Job: hold a welding torch on its mounting plate so that a new torch puts the wire back in the same place. Datum is the torch's axis, at mid-grip.

The torch's barrel is 34 mm across, and free from 44 mm behind the datum to 21 mm ahead. It has a 4 mm index hole on the side toward the plate. A separate cap closes the grip from the other side, with two M6 screws 22.5 mm either side of the axis.

The mounting plate is 20 mm thick, and its middle plane contains the torch's axis. Its edge starts 32 mm from the axis. On one face it has M5 threads 45 mm from the axis, at ±11 mm along the torch, and two 4 mm pins at 37 mm: a round dowel 15 mm behind the datum and a diamond pin 15 mm ahead.

A knock may put 100 N on the wire tip, 254 mm ahead, before a sensor trips. Heat and spatter; 150 a year.

The torch must return to its place, so both joints are pinned. A reamed 4 mm hole in the back of the bore takes the torch's index pin, and two more in the tongue take the plate's dowel and diamond pin.

The clamp is one block, milled from 6061-T6, tumbled and anodised. It is 40 mm long, inside the free length of the barrel, and 58 mm wide to take the M6 threads beside the bore. Its face stops 0.5 mm short of the torch's middle, so the screws squeeze the barrel before the halves meet. Behind the bore 9 mm of metal remains.

A 10 mm tongue reaches out to 58 mm and lies flat on the plate's face. A sideways knock twists it with 100 × 0.254 = 25 Nm, which gives 25,000 / (0.28 × 40 × 10²) = 22 MPa. The tongue's root has 5.5 mm radii, which an end mill leaves anyway.

CAD program (build123d, mm):

```python
"""Torch clamp."""

import math
from collections import namedtuple
from build123d import *

STOCK = 3
PITCH = {3: 0.5, 4: 0.7, 5: 0.8, 6: 1, 8: 1.25, 10: 1.5, 12: 1.75, 16: 2, 20: 2.5}
CORE = {3: 2.5, 4: 3.3, 5: 4.2, 6: 5, 8: 6.8, 10: 8.5, 12: 10.2, 16: 14, 20: 17.5}
CLEAR = {3: 3.4, 4: 4.5, 5: 5.5, 6: 6.6, 8: 9, 10: 11, 12: 13.5, 20: 22}
SINK = 2.24  # ISO 10642 head across, in diameters
TORCH_PIN = (4, 10)
GLAND_PITCH = 1.5
LINK_T = 20
TONGUE_PINS = [(-37, -15), (-37, 15)]
TORCH_D = 34
CLAMP_H = 40
CLAMP_W = 58
CLAMP_BACK = 26
CLAMP_GAP = 1
CLAMP_PITCH = 45
TONGUE = 58
TONGUE_T = 10
TONGUE_SCREW = 45
TONGUE_PITCH = 22
CENTRE = [(0, 0)]
Flat = namedtuple("Flat", "z d at island", defaults=[(0, 0), 0])  # faced round, or a ring round an island
Bore = namedtuple("Bore", "top z d lead at", defaults=[1, (0, 0)])  # with its lead-in chamfer
Pocket = namedtuple("Pocket", "top z corners")
Holes = namedtuple("Holes", "kind d at top depth head", defaults=[None])  # tap, tap through, drill, spot, ream, ream blind or sink; head: a counterbore's (across, floor)
Side = namedtuple("Side", "plane cuts")  # what is machined from one direction


def facing(origin, normal, x):
    return Plane(origin=origin, x_dir=x, z_dir=normal)


def moved(plane, x=0, y=0, z=0):
    return facing(plane.from_local_coords((x, y, z)), plane.z_dir, plane.x_dir)


def outline(points, plane=Plane.XY):
    """The face inside a polygon; a third number rounds that corner."""
    spots, runs = [Vector(p[0], p[1]) for p in points], []
    for k, p in enumerate(spots):
        r = points[k][2] if len(points[k]) > 2 else 0
        a, b = (spots[k - 1] - p).normalized(), (spots[(k + 1) % len(spots)] - p).normalized()
        half = math.radians(a.get_angle(b)) / 2
        runs.append((p + a * r / math.tan(half), p + (a + b).normalized() * r * (1 / math.sin(half) - 1), p + b * r / math.tan(half)) if r else (p,))
    edges = []
    for run, after in zip(runs, runs[1:] + runs[:1]):
        edges += [Edge.make_three_point_arc(*run)] if len(run) > 1 else []
        edges += [Edge.make_line(run[-1], after[0])] if (after[0] - run[-1]).length > 1e-6 else []
    face = Face(Wire(edges))
    return plane * (face if face.normal_at().Z > 0 else -face)


def spun(points, plane=Plane.XY):
    return Solid.revolve(outline(points, facing(plane.origin, -plane.y_dir, plane.x_dir)), 360, Axis(plane.origin, plane.z_dir))


def turn(points, plane=Plane.XY, mode=Mode.ADD):
    """Revolves (radius, height) points about the plane's normal."""
    revolve(outline(points, facing(plane.origin, -plane.y_dir, plane.x_dir)), Axis(plane.origin, plane.z_dir), mode=mode)


def prism(points, low, high, plane=Plane.XY, mode=Mode.ADD, taper=0):
    """Extrudes an outline from one height to another; taper narrows it on the way."""
    face = outline(points, plane.offset(low))
    extrude(face if high > low else -face, abs(high - low), taper=taper, mode=mode)


def rods(d, spots, low, high, plane=Plane.XY, mode=Mode.ADD, taper=0):
    """Round bosses or plain holes."""
    shape = spun([(0, low), (d / 2, low), (d / 2 - abs(high - low) * math.tan(math.radians(taper)), high), (0, high)])
    add([shape.moved(moved(plane, *p).location) for p in spots], mode=mode)


def sleeve(outer, inner, low, high, edge=0):
    """The section of a bush, with both outer edges broken."""
    r = outer / 2
    return [(inner / 2, low), *([(r - edge, low), (r, low + edge), (r, high - edge), (r - edge, high)] if edge else [(r, low), (r, high)]), (inner / 2, high)]


def core_of(d):
    return CORE.get(d, d - GLAND_PITCH)


def drilled_depth(holes):
    """A blind thread is drilled three pitches deeper."""
    return holes.depth + (3 * PITCH[holes.d] if holes.kind == "tap" else 0)


def hole_section(h):
    r, low = h.d / 2, h.top - h.depth
    if h.kind == "tap":
        floor = h.top - drilled_depth(h)
        points = [(0, floor - 0.18 * core_of(h.d)), (core_of(h.d) / 2, floor), (core_of(h.d) / 2, low), (r, low)]
    elif h.kind == "ream blind":
        points = [(0, low - 0.6 * (r - 0.15)), (r - 0.15, low), (r, low)]
    elif h.kind == "sink":
        points = [(0, low), (CLEAR[h.d] / 2, low), (CLEAR[h.d] / 2, h.top - (SINK * h.d - CLEAR[h.d]) / 2)]
        r = SINK * h.d / 2
    else:
        points = [(0, low), (r, low)]
    if h.head:
        points, r = points + [(r, h.head[1]), (h.head[0] / 2, h.head[1])], h.head[0] / 2
    return points + [(r, h.top), (0, h.top)]


def machine(*sides):
    """Cuts the faces, bores, pockets and holes of each side."""
    for plane, cuts in sides:
        for c in cuts:
            if isinstance(c, Flat):
                turn(sleeve(c.d, c.island, c.z, c.z + 4 * STOCK), moved(plane, *c.at), Mode.SUBTRACT)
            elif isinstance(c, Bore):
                r = c.d / 2
                mouth = [(r, c.top - c.lead), (r + c.lead, c.top)] if c.lead else [(r, c.top)]
                turn([(0, c.z), (r, c.z), *mouth, (0, c.top)], moved(plane, *c.at), Mode.SUBTRACT)
            elif isinstance(c, Pocket):
                prism(c.corners, c.z, c.top, plane, Mode.SUBTRACT)
            else:
                add([spun(hole_section(c)).moved(moved(plane, *p).location) for p in c.at], mode=Mode.SUBTRACT)


X = Vector(1, 0, 0)
Y = Vector(0, 1, 0)
ACROSS, ALONG = facing((0, 0, 0), Y, X), facing((0, 0, 0), X, Y)  # heights are y; heights are x
TONGUE_SPOTS = [(-TONGUE_SCREW, side * TONGUE_PITCH / 2) for side in (-1, 1)]
CLAMP_SPOTS = [(side * CLAMP_PITCH / 2, 0) for side in (-1, 1)]
CLAMP_HOLES = [Side(ALONG.offset(-CLAMP_GAP / 2), [Holes("tap", 6, CLAMP_SPOTS, 0, 16)]), Side(ALONG.offset(-TORCH_D / 2), [Holes("ream", TORCH_PIN[0], CENTRE, 0.5, CLAMP_BACK + 0.5 - TORCH_D / 2)]),
               Side(ACROSS.offset(LINK_T / 2 + TONGUE_T), [Holes("drill", CLEAR[5], TONGUE_SPOTS, 0, TONGUE_T), Holes("ream", TORCH_PIN[0], TONGUE_PINS, 0, TONGUE_T)])]


def jaw(points, holes):
    with BuildPart() as piece:
        prism(points, -CLAMP_H / 2, CLAMP_H / 2)
        rods(TORCH_D, CENTRE, -CLAMP_H, CLAMP_H, mode=Mode.SUBTRACT)
        machine(*holes)
    return piece.part


half, near, far = CLAMP_W / 2, LINK_T / 2, LINK_T / 2 + TONGUE_T

result = jaw([(-CLAMP_GAP / 2, -half), (-CLAMP_GAP / 2, half), (-CLAMP_BACK, half, 2), (-CLAMP_BACK, far, 5.5), (-TONGUE, far, 1), (-TONGUE, near, 1), (-CLAMP_BACK, near, 5.5), (-CLAMP_BACK, -half, 4)], CLAMP_HOLES)
```
